We need a cover for the underside of a robot's base, to keep dust and fingers away from the motor and cables inside. The base stands flat on a table, so nothing may project below it.

The cover lies in a recess 263 × 171 mm and 3.5 mm deep, with 12 mm corner radii. Measured from the recess's centre, six M3 threads wait at x −100, 0 and 100, y ±78.5. Cable loops may rest on the cover; it carries nothing else. Fitters take it off to reach the shoulder motor. The hall is dry. Make 300 a year.

A flat sheet is enough, since only cable loops rest on it. I use 5052-H32, laser-cut, then drilled and countersunk in a jig and anodised.

At 262 × 170 mm it has 0.5 mm of play all round in the recess, so it drops in without force. The corners repeat the 12 mm radius. The sheet is 3 mm thick, which leaves it 0.5 mm above the table.

The six M3 heads must not project either. Their countersinks go 1.7 mm deep, so 1.3 mm of straight hole remains under each cone. A 1.5 mm sheet would be cut right through by the cone. If jig and casting differ slightly, a head sits a little proud, and the 0.5 mm leaves room for that.

The model, in OpenSCAD:

```openscad
// Bottom cover, drawn upside down: the countersunk face, here on top, faces the table.

$fn = 96;

eps = 0.01;

clear_m3 = 3.4;
sink = 2.24;  // ISO 10642 head, in diameters
bottom_l = 262;
bottom_w = 170;
bottom_t = 3;
bottom_r = 12;
bottom_screws = [for (k = [-1, 0, 1], s = [-1, 1]) [k * 100, s * 78.5]];

module rounded_rectangle(l, w, r) {
    offset(r) square([l - 2 * r, w - 2 * r], center = true);
}

// The origin is on the face that the screw enters, z points out of the work.
module countersunk_hole(m, clear, depth) {
    r = sink * m / 2;
    rotate_extrude()
        polygon([
            [0, eps], [r, eps], [r, 0],
            [clear / 2, clear / 2 - r],
            [clear / 2, -depth - eps], [0, -depth - eps]
        ]);
}

difference() {
    linear_extrude(bottom_t) rounded_rectangle(bottom_l, bottom_w, bottom_r);
    for (p = bottom_screws)
        translate([p.x, p.y, bottom_t]) countersunk_hole(3, clear_m3, bottom_t);
}
```
